Operators start, stop and set a desktop dispensing robot at this front part, 400 of which are needed a year. From the crease where the top meets a control face sloping down at 55°, four 19 mm buttons (x = -16, -47, -78, -109), a 19 mm square thumbwheel (x = 12) and a 22 mm emergency stop (x = 109) sit 32 mm down the slope, and a circuit board 28 mm behind the face has holes at x = 2 and 78, 12 and 52 mm down; a 20 mm mains switch faces forward at x = -130, 85 below the crease. The bed ends 26 mm behind the crease and reaches forward with two ties at x = ±131, 18 down, a drive cover's end stands on top (M3, x = ±50, 7.5 behind the crease), flat cheeks close both ends at x = ±160.5, and the bottom cover lies 115.5 down. As the part carries the mains switch, it must be earthed: a serrated lug is screwed on from below with M4 at x = -80, 18 down and 17 behind the crease, in line with the ties' screws.

Top, slope, front and fixing flanges all run the full width, so this is one extruded 6063-T6 section, 321 mm long and 4 mm thick. Folded sheet would need extra brackets for the ties, the board and the bottom cover.

Two ribs inside the slope, 6 mm high, lie exactly under the board's two rows of holes. With the wall they give 10 mm of metal, so M3 threads 7 mm deep and their core holes, drill point included, stay more than 1 mm short of the visible face. Around the emergency stop the ribs are milled away over 42 mm, to let a socket reach its nut.

The button holes have flats and the two round switches have key notches, so a twisting hand cannot turn them. The foot behind and the lip below are 6 mm thick for M4 threads. Each cheek gets three M3 threads in the section's end, one of them in a small boss behind the front wall.

The part in FreeCAD (millimetres):

```python
"""Nose."""

import math
import FreeCAD as App
import Part
from FreeCAD import Vector

UP, DOWN = Vector(0, 0, 1), Vector(0, 0, -1)
SIDES = (-1, 1)
PITCH = {2: 0.4, 3: 0.5, 4: 0.7, 6: 1}
CLEAR = {2: 2.4, 3: 3.4, 4: 4.5, 6: 6.6}
GAP = 0.2
WIDTH, BASE_H, FOOT_H, PANEL_T, SEAM_Y = 325, 117, 10, 2, 410
HALF, DECK_Z = WIDTH / 2, FOOT_H + BASE_H
FLANGE_T = 6
BOTTOM_T = 1.5
LEDGE_UNDER = -18
LEDGE_X = 131
TIE_NOSE_Y = 419
FLOOR_Z = FOOT_H + BOTTOM_T
PORT_LOW_Z = FLOOR_Z + FLANGE_T / 2
COVER_END_SCREWS = [(s * 50, 428.5) for s in SIDES]
CREASE_Y, SLOPE_ANGLE, NOSE_T, NOSE_R = 436, 55, 4, 1
SLOPE_L = 66
SLOPE_RUN, SLOPE_DROP = SLOPE_L * math.cos(math.radians(SLOPE_ANGLE)), SLOPE_L * math.sin(math.radians(SLOPE_ANGLE))
NOSE_HALF, NOSE_FRONT_Y = HALF - PANEL_T, CREASE_Y + SLOPE_RUN
NOSE_PORTS = [(-22.5, -15), (SLOPE_RUN - 5, -SLOPE_DROP - 7), (SLOPE_RUN - 4, PORT_LOW_Z - DECK_Z)]
LIP_SCREWS = [(x, NOSE_FRONT_Y - 12) for x in (-100, 0, 100)]
CONTROL_S = 32
BUTTON_PITCH = 31
BUTTON_D = 19
BUTTONS_X = [-16 - k * BUTTON_PITCH for k in range(4)]
WHEEL_X, WHEEL_WINDOW, STOP_X, STOP_D = 12, 20, 109, 22
BUTTON_FLATS, KEY_W, KEY_H, STOP_ROOM = 18, 3.2, 1.7, 42  # flats and key notches keep the switches from turning
NOSE_RIB = 6
MAINS_X, MAINS_Z, MAINS_D = -130, 42, 20
NOSE_BOND_X = -80
PANEL_BOARD_AT = (40, CONTROL_S)
PANEL_ROW = 20
PANEL_HOLES = [(x, j * PANEL_ROW) for x in (-38, 38) for j in SIDES]

ON_SLOPE = App.Placement(Vector(0, 0, 0), App.Rotation(Vector(1, 0, 0), -SLOPE_ANGLE))
MAINS = App.Placement(Vector(MAINS_X, NOSE_FRONT_Y - CREASE_Y, MAINS_Z - DECK_Z),
                      App.Rotation(Vector(-1, 0, 0), Vector(0, 0, 1), Vector(0, 1, 0), "ZXY"))


def drilled(d, depth, face, points):
    """Holes into the face that looks this way."""
    return [Part.makeCylinder(d / 2, depth, Vector(*p), face * -1) for p in points]


def tapped(size, depth, face, points):
    """Tapped holes; the core is drilled two pitches deeper."""
    return (drilled(size, depth, face, points)
            + drilled(size - PITCH[size], depth + 2 * PITCH[size], face, points))


def rounded_window(width, height, radius, x, y):
    """A window through the nose's skin, with its low corner at x, y."""
    box = Part.makeBox(width, height, NOSE_T, Vector(x, y, -NOSE_T))
    return box.makeFillet(radius, [e for e in box.Edges if e.BoundBox.ZLength > NOSE_T / 2])


def keyed_hole(d):
    hole = Part.makeCylinder(d / 2 + GAP, NOSE_T, Vector(0, 0, -NOSE_T))
    key = rounded_window(KEY_W, d / 2 + GAP + KEY_H, 1.3, -KEY_W / 2, 0)
    return hole.fuse(key).removeSplitter()


def button_hole():
    r, flat, corner = BUTTON_D / 2 + GAP, BUTTON_FLATS / 2, 5.5
    # centre of the corner arc, which touches both the flat and the circle
    cx = flat - corner
    cy = math.sqrt((r - corner) ** 2 - cx ** 2)
    tx, ty = cx * r / (r - corner), cy * r / (r - corner)
    a = math.atan2(cy, cx) / 2
    mx, my = cx + corner * math.cos(a), cy + corner * math.sin(a)
    edges = []
    for s in SIDES:
        edges += [
            Part.LineSegment(Vector(s * flat, -s * cy, 0), Vector(s * flat, s * cy, 0)).toShape(),
            Part.Arc(Vector(s * flat, s * cy, 0), Vector(s * mx, s * my, 0), Vector(s * tx, s * ty, 0)).toShape(),
            Part.Arc(Vector(s * tx, s * ty, 0), Vector(0, s * r, 0), Vector(-s * tx, s * ty, 0)).toShape(),
            Part.Arc(Vector(-s * tx, s * ty, 0), Vector(-s * mx, s * my, 0), Vector(-s * flat, s * cy, 0)).toShape(),
        ]
    return Part.Face(Part.Wire(edges)).extrude(Vector(0, 0, -NOSE_T))


def blend_nose(shape):
    """Rounds crease and chin."""
    corners = [Vector(0, 0, 0), Vector(0, SLOPE_RUN, -SLOPE_DROP)]
    return shape.makeFillet(NOSE_R, [e for e in shape.Edges
                                     if any((e.CenterOfMass - c).Length < 0.01 for c in corners)])


def nose_body():
    rear, low, wall = SEAM_Y - CREASE_Y, FLOOR_Z - DECK_Z, SLOPE_RUN - NOSE_T
    crease = NOSE_T * math.tan(math.radians(SLOPE_ANGLE / 2))
    chin = NOSE_T * math.tan(math.radians(45 - SLOPE_ANGLE / 2))
    boss = NOSE_PORTS[1][1]
    points = [(rear, 0), (0, 0), (SLOPE_RUN, -SLOPE_DROP), (SLOPE_RUN, -BASE_H), (wall, -BASE_H), (wall, low), (wall - 14, low), (wall - 14, low + FLANGE_T),
              (wall, low + FLANGE_T), (wall, boss - 3.5), (wall - 4.5, boss - 3.5), (wall - 4.5, boss + 3.5), (wall, boss + 3.5), (wall, -SLOPE_DROP - chin),
              (-crease, -NOSE_T), (rear + NOSE_T, -NOSE_T), (rear + NOSE_T, LEDGE_UNDER + FLANGE_T), (rear + 14, LEDGE_UNDER + FLANGE_T),
              (rear + 14, LEDGE_UNDER), (rear, LEDGE_UNDER)]
    section = Part.makePolygon([Vector(-NOSE_HALF, y, z) for y, z in points + points[:1]])
    body = blend_nose(Part.Face(section).extrude(Vector(2 * NOSE_HALF, 0, 0)))
    ribs = [Part.makeBox(2 * NOSE_HALF, NOSE_RIB, NOSE_T + NOSE_RIB - 1,
                         Vector(-NOSE_HALF, CONTROL_S + s * PANEL_ROW - NOSE_RIB / 2, -NOSE_T - NOSE_RIB))
            for s in SIDES]
    return body.multiFuse([rib.transformed(ON_SLOPE.toMatrix()) for rib in ribs]).removeSplitter()


SPACER_FEET = [(PANEL_BOARD_AT[0] + x, CONTROL_S + y, -NOSE_T - NOSE_RIB) for x, y in PANEL_HOLES]

button, stop = button_hole(), keyed_hole(STOP_D)
nose = nose_body()

windows = [button.translated(Vector(x, CONTROL_S, 0)) for x in BUTTONS_X]
windows.append(stop.translated(Vector(STOP_X, CONTROL_S, 0)))  # IEC 60947-5-1, 22 mm
windows.append(rounded_window(WHEEL_WINDOW, WHEEL_WINDOW, 1.75,
                              WHEEL_X - WHEEL_WINDOW / 2, CONTROL_S - WHEEL_WINDOW / 2))  # round corners
nose = nose.cut([w.transformed(ON_SLOPE.toMatrix()) for w in windows])
nose = nose.cut(keyed_hole(MAINS_D).transformed(MAINS.toMatrix()))

holes = drilled(CLEAR[3], NOSE_T, UP, [(x, y - CREASE_Y, 0) for x, y in COVER_END_SCREWS])
holes += tapped(4, FLANGE_T, DOWN, [(x, TIE_NOSE_Y - CREASE_Y, LEDGE_UNDER) for x in (-LEDGE_X, NOSE_BOND_X, LEDGE_X)])
nose = nose.cut(holes)

under_slope = tapped(3, 7, DOWN, SPACER_FEET)
under_slope.append(Part.makeCylinder(STOP_ROOM / 2, NOSE_RIB, Vector(STOP_X, CONTROL_S, -NOSE_T - NOSE_RIB)))  # the ribs give way to the socket for the stop's nut
nose = nose.cut([t.transformed(ON_SLOPE.toMatrix()) for t in under_slope])

holes = tapped(4, FLANGE_T, DOWN, [(x, y - CREASE_Y, FLOOR_Z - DECK_Z) for x, y in LIP_SCREWS])
for s in SIDES:
    holes += tapped(3, 8, Vector(s, 0, 0), [(s * NOSE_HALF, y, z) for y, z in NOSE_PORTS])
nose = nose.cut(holes)

result = nose.removeSplitter()
Part.show(result)
```
